The left third of a 3D scanner's housing, carried on a robot's wrist. It covers a camera, and must be light and removable. x runs outward from the scanner's middle, y backward, z up, in mm.

- It stands on a floor plate (top at z = 6) that reaches x = 302 and y from −192 to 160. Three M5 screws come up through it at (92, −150), (260, −136), (180, 42).
- At x = 62 it meets the middle housing, 182 high. Cables pass between them, and a beam (y −69 to −19, z 10 to 90) that reaches x = 255. The camera stands on the beam, inside this part; the front of its 38 mm lens is at (203, −175, 119).
- Front wall from (62, −192) to (280, −174). A separate hood closes it above z = 72. Below, windows of 39 and 16 mm lie 165 and 66 along the wall, 42 and 50 up; two 4 mm locating holes flank the smaller.
- A 60 mm fan (screws 50 apart) hangs under the roof at (136, −2), beneath a glued grille, 100 x 106 round (144, 6). A 16 mm post passes the roof at (120, −59).
- Clean air, IP20. 300 a year.

The shell carries little more than a fan and two small lights, so weight and looks decide: ABS, moulded 3 mm thick, with 0.7° of draft. Printed, each shell would cost more and need finishing.

The roof is 182 high only where the fan and the middle housing need it, and drops to 162 toward front and outside. Shallow grooves, 4 mm wide, 1 deep and 11 apart, break up the large faces; slides form those on the flanks. Under the grille the roof stays flat for glue.

The three floor screws meet bosses for M5 inserts, at the foot of hollow posts, open through the roof beneath hood and grille. Solid posts would leave sink marks. Four short bosses take the fan's screws round a 57 mm air hole, and an 18 mm hole clears the post.

The inner side is largely open for beam and cables. The edges of that opening lean 3.5°, so cavity and core close on each other without another slide.

CAD program (CadQuery, mm):

```python
"""Left wing, as seen from the front. It lies at negative x: the sizes below run outward as positive x, and the last step mirrors them."""

import math
import cadquery as cq

MOULD_DRAFT = math.tan(math.radians(0.7))
SHUT_OFF = 3.5  # degrees off the pull, where a mould's cavity closes on its core
COVE = 1.5  # radius in the inside corners of mouldings
CLEAR = {5: 5.5}
PLATE_T, WING_H, HUMP_H, SHELL, MIDDLE, SILL = 6, 162, 182, 3, 62, 72
WING = [(MIDDLE, -192), (280, -174), (293, -112), (302, 2), (204, 14), (204, 66), (166, 72), (166, 160), (MIDDLE, 160)]
WING_NOOKS = (4, 6)  # its two hollow corners
HUMP_X, HUMP_Y, CHIN_Y, THROAT_Y = 199, -122, -142, -75
HUMP = [(MIDDLE, HUMP_Y), (HUMP_X, HUMP_Y), (HUMP_X, 62), (162, 68), (162, 160), WING[-1]]
RIB_PITCH, RIB_GAP, RIB_DEPTH, RIB_SPANS = 11, 4, 1, [(-166, -3), (18, 61), (76, 154)]
LAMP_AT = (165, 42)
POINTER_AT = (66, 50)
POINTER_HOLES = (16, (20, 200))  # the two small holes beside it: radius, angles
GRILLE_AT = (144, 6)
GRILLE = (100, 106)
FAN_AT = (136, -2)
WING_WELLS = [(92, -150), (260, -136), (180, 42)]
LIGHTS = {"Marker lamp": (LAMP_AT, 39), "Laser pointer": (POINTER_AT, 16)}  # place, window
POST_D = 16
BRIDGE_POSTS = [(120, -59), (-120, -59)]


def polar(r, angles, at=(0, 0)):
    return [(at[0] + r * math.cos(math.radians(a)), at[1] + r * math.sin(math.radians(a))) for a in angles]


def four(w, h, at=(0, 0)):
    return [(at[0] + a * w / 2, at[1] + b * h / 2) for a, b in ((-1, -1), (1, -1), (1, 1), (-1, 1))]


def inset(points, by):
    """The corners of an anticlockwise polygon whose sides are moved inward."""
    moved = []
    for before, p, after in zip(points[-1:] + points, points, points[1:] + points[:1]):
        a, b = (cq.Vector(q[0] - p[0], q[1] - p[1], 0).normalized() for q in (before, after))
        shift = (a + b) * (by / b.cross(a).z)
        moved.append((p[0] + shift.x, p[1] + shift.y))
    return moved


def outline(on, points):
    """Draws a closed outline of (u, v) in which (u, v, radius) is a rounded corner; the first corner is sharp."""
    on = on.moveTo(*points[0])
    for before, p, after in zip(points, points[1:], points[2:] + points[:1]):
        if len(p) == 2:
            on = on.lineTo(*p)
            continue
        corner, radius = cq.Vector(p[0], p[1], 0), p[2]
        a, b = (cq.Vector(q[0] - p[0], q[1] - p[1], 0).normalized() for q in (before, after))
        sine = a.cross(b).Length
        reach = radius * (1 + a.dot(b)) / sine
        start, end = corner + a * reach, corner + b * reach
        middle = corner + (a + b) * (radius / sine) - (a + b).normalized() * radius
        on = on.lineTo(start.x, start.y).threePointArc((middle.x, middle.y), (end.x, end.y))
    return on.close()


def lofted(rows):
    """A solid through outlines at heights (z, outline)."""
    wires = [outline(cq.Workplane("XY", origin=(0, 0, z)), points).val() for z, points in rows]
    return cq.Workplane(obj=cq.Solid.makeLoft(wires, True))


def tapered(points, z0, z1, wall=0, nooks=()):
    """A moulded block on a plan that is given at z = 0, less a wall; nooks are the corners to round."""
    return lofted([
        (z, [(*p, COVE) if k in nooks else p for k, p in enumerate(inset(points, wall + z * MOULD_DRAFT))])
        for z in (z0, z1)
    ])


def spin(profile, at, z=0):
    """Revolves a profile of (r, h) in which (r, h, radius) is a rounded corner."""
    return outline(cq.Workplane("XZ", origin=(*at, z)), profile).revolve(360, (0, 0), (0, 1))


def top_ribs(x0, x1, y0, y1, z):
    return (
        cq.Workplane("XY", origin=(0, 0, z - RIB_DEPTH))
        .pushPoints([(x + RIB_GAP / 2, (y0 + y1) / 2) for x in range(x0, x1, RIB_PITCH)])
        .rect(RIB_GAP, y1 - y0)
        .extrude(RIB_DEPTH)
    )


def screw_well(at, d, depth, skin, wall=0):
    """A post from a moulding's skin down to the face that it is screwed to; without a wall, the hollow in it."""
    r0, r1, root = d / 2 + wall, d / 2 + wall + depth * MOULD_DRAFT, depth - skin
    post = [(0, 0), (r0, 0), (r1, root, COVE), (r1 + 2, root), (r1 + 2, root + 1), (0, root + 1)]
    hollow = [(0, 0), (CLEAR[5] / 2, 0), (CLEAR[5] / 2, SHELL), (r0, SHELL, 1), (r1, depth), (0, depth)]
    return spin(post if wall else hollow, at, PLATE_T)


def wing_room():
    back, roof = WING[-1][1] - 8, HUMP_H - SHELL
    lintel = roof - 4
    lean = (lintel - PLATE_T) * math.tan(math.radians(SHUT_OFF))
    low = [(MIDDLE - lean, THROAT_Y), (MIDDLE + 8, THROAT_Y), (MIDDLE + 8, back), (MIDDLE - lean, back)]
    high = [(MIDDLE, THROAT_Y + lean), (MIDDLE + 8, THROAT_Y + lean), (MIDDLE + 8, back - lean), (MIDDLE, back - lean)]
    # all edges are rounded but those of the open end
    room = tapered(WING, PLATE_T, WING_H - SHELL, SHELL).edges("not <Z").fillet(COVE)
    room = room.union(tapered(HUMP, PLATE_T, roof, SHELL).edges("not <Z").fillet(COVE))
    return room.union(lofted([(PLATE_T, low), (lintel, high)]))  # open toward the middle


# the drafted front wall, which looks toward -y
along = cq.Vector(WING[1][0] - WING[0][0], WING[1][1] - WING[0][1], 0).normalized()
up = (cq.Vector(0, 0, 1) - along.cross(cq.Vector(0, 0, 1)) * MOULD_DRAFT).normalized()
front = cq.Plane((*WING[0], 0), along, along.cross(up))

skin, hump = tapered(WING, PLATE_T, WING_H), tapered(HUMP, WING_H, HUMP_H)
ribs = range(12, WING_H - 8, RIB_PITCH)


def at_hump_foot(edge):
    c = edge.Center()
    return abs(c.z - WING_H) < 0.1 and hump.val().distance(cq.Vertex.makeVertex(c.x, c.y, c.z)) < 0.01


wing = tapered(WING, PLATE_T, WING_H, nooks=WING_NOOKS).union(hump)
wing = wing.edges().filter(at_hump_foot).fillet(COVE)

for hand, x0, x1, spans in (
    (1, 150, 320, [(*span, z) for span in RIB_SPANS for z in ribs]),
    (-1, 50, 70, [(-184, CHIN_Y if z < SILL else THROAT_Y, z) for z in ribs]),
):
    grooves = cq.Workplane("YZ", origin=(x0, 0, 0))
    for y0, y1, z in spans:
        grooves = grooves.moveTo((y0 + y1) / 2, z + RIB_GAP / 2).rect(y1 - y0, RIB_GAP)
    wing = wing.cut(grooves.extrude(x1 - x0).cut(skin.translate((-hand * RIB_DEPTH, 0, 0))))

wing = wing.cut(wing_room())

# the hood closes this
wing = wing.cut(
    cq.Workplane(front)
    .workplane(offset=-SHELL - 1)
    .moveTo((-10 + 240) / 2, (SILL + HUMP_H) / 2)
    .rect(250, HUMP_H - SILL)
    .extrude(SHELL + 11)
)
# notches the roof's front edge, above the lens
wing = wing.cut(
    cq.Workplane(front)
    .workplane(offset=-16)
    .moveTo((115 + 175) / 2, (SILL + HUMP_H) / 2)
    .rect(60, HUMP_H - SILL)
    .extrude(16)
)

wing = wing.cut(top_ribs(HUMP_X + 5, 290, HUMP_Y + 10, 20, WING_H))
wing = wing.cut(top_ribs(MIDDLE + 6, HUMP_X - 8, HUMP_Y - 1, WING[-1][1] + 1, HUMP_H))
wing = wing.union(
    cq.Workplane("XY", origin=(*GRILLE_AT, HUMP_H - 2))
    .rect(*GRILLE)
    .extrude(2)
    .edges("|Z")
    .fillet(3)
)

for at, roof in zip(WING_WELLS, (WING_H, WING_H, HUMP_H)):
    wing = wing.union(screw_well(at, 15, roof - PLATE_T, SHELL, 2))
    wing = wing.cut(screw_well(at, 15, roof - PLATE_T, SHELL))
    # bosses for M5 inserts
    wing = wing.union(spin([(0, PLATE_T), (5.6, PLATE_T), (5.4, PLATE_T + 9), (0, PLATE_T + 9)], at))
    wing = wing.cut(cq.Workplane("XY", origin=(*at, PLATE_T)).circle(6 / 2).extrude(9))

for at in four(50, 50, FAN_AT):  # 60 mm fan
    wing = wing.union(
        spin([(0, HUMP_H - 1), (6, HUMP_H - 1), (6, HUMP_H), (4, HUMP_H, 1), (3.8, HUMP_H + 6), (0, HUMP_H + 6)], at)
    )
wing = wing.cut(
    cq.Workplane("XY", origin=(0, 0, HUMP_H - SHELL))
    .pushPoints([FAN_AT])
    .circle(57 / 2)
    .pushPoints(four(50, 50, FAN_AT))
    .circle(2.8 / 2)
    .pushPoints(BRIDGE_POSTS[:1])
    .circle((POST_D + 2) / 2)
    .extrude(SHELL + 6)
)

# the windows run askew to the front wall, along a mould's slide
behind = cq.Plane(front.origin + cq.Vector(0, SHELL + 1, 0), front.xDir, front.zDir)
for at, window in [*LIGHTS.values(), *((p, 4) for p in polar(*POINTER_HOLES, POINTER_AT))]:
    circle = cq.Wire.makeCircle(window / 2, behind.toWorldCoords(at), behind.zDir)
    wing = wing.cut(cq.Workplane(obj=cq.Solid.extrudeLinear(circle, [], cq.Vector(0, -SHELL - 2, 0))))

result = wing.mirror("YZ")
```
